Removable deck plates on a wet bench rest on side ledges. Their front and rear edges need a support between those ledges.

Requirements, with x from the cell's axis and z from the deck's underside:
- The side ledges' facing surfaces stand at x -258 and x +252. Both ledges are PP, 30 mm deep, with their tops at z 0.
- At the rear, the support carries two plates that meet with a 2 mm joint; each needs at least 10 mm to lie on.
- At the front, it carries one plate edge, and its front face lies against the console's back wall over the full depth.
- Load: about 100 N spread along the length, for good, from plate, cell, head and bath.
- Drips of acid bath; room temperature.
- The other cell's bay is the mirror image.
- Four in a bench, 48 a year.

This is a short beam between two PP ledges, so PP bar welded at both ends is the simplest joint, and it leaves no screw in the wet.

The length is the gap itself, 258 + 252 = 510 mm. The section is 30 × 30 mm. Its depth matches the side ledges, so top and underside are flush with theirs. The weld runs up the free sides of each end and along the underside; on the front bar the wall leaves only one side free. The top gets no bead, because the plates lie across the joint. Each end carries 50 N, and one 30 mm side with a 3 mm throat takes that alone with 50 / 90 = 0.6 MPa. Its width leaves at least 12 mm under each plate at the rear joint, even with the bar 2 mm off centre.

Spread over 510 mm, 100 N bends it with 100 × 510 / 8 / 4500 = 1.4 MPa, which is low enough for a plastic under lasting load.

A plain bar has no hand. Turned end for end it fits the mirrored bay, so one saw setting makes all four.

The part in CadQuery (millimetres):

```python
"""Cross ledge."""

import cadquery as cq

WALL, BAY = 12, 600
LEDGE, LEDGE_X = 30, 273
PARTITION_LEDGE_W = BAY - WALL - 2 * LEDGE_X

x = (LEDGE / 2 - LEDGE_X, LEDGE_X - PARTITION_LEDGE_W / 2)
y = (-LEDGE / 2, LEDGE / 2)
z = (-LEDGE, 0)

result = (
    cq.Workplane("XY", origin=(x[0], y[0], z[0]))
    .box(x[1] - x[0], y[1] - y[0], z[1] - z[0], centered=False)
)
```
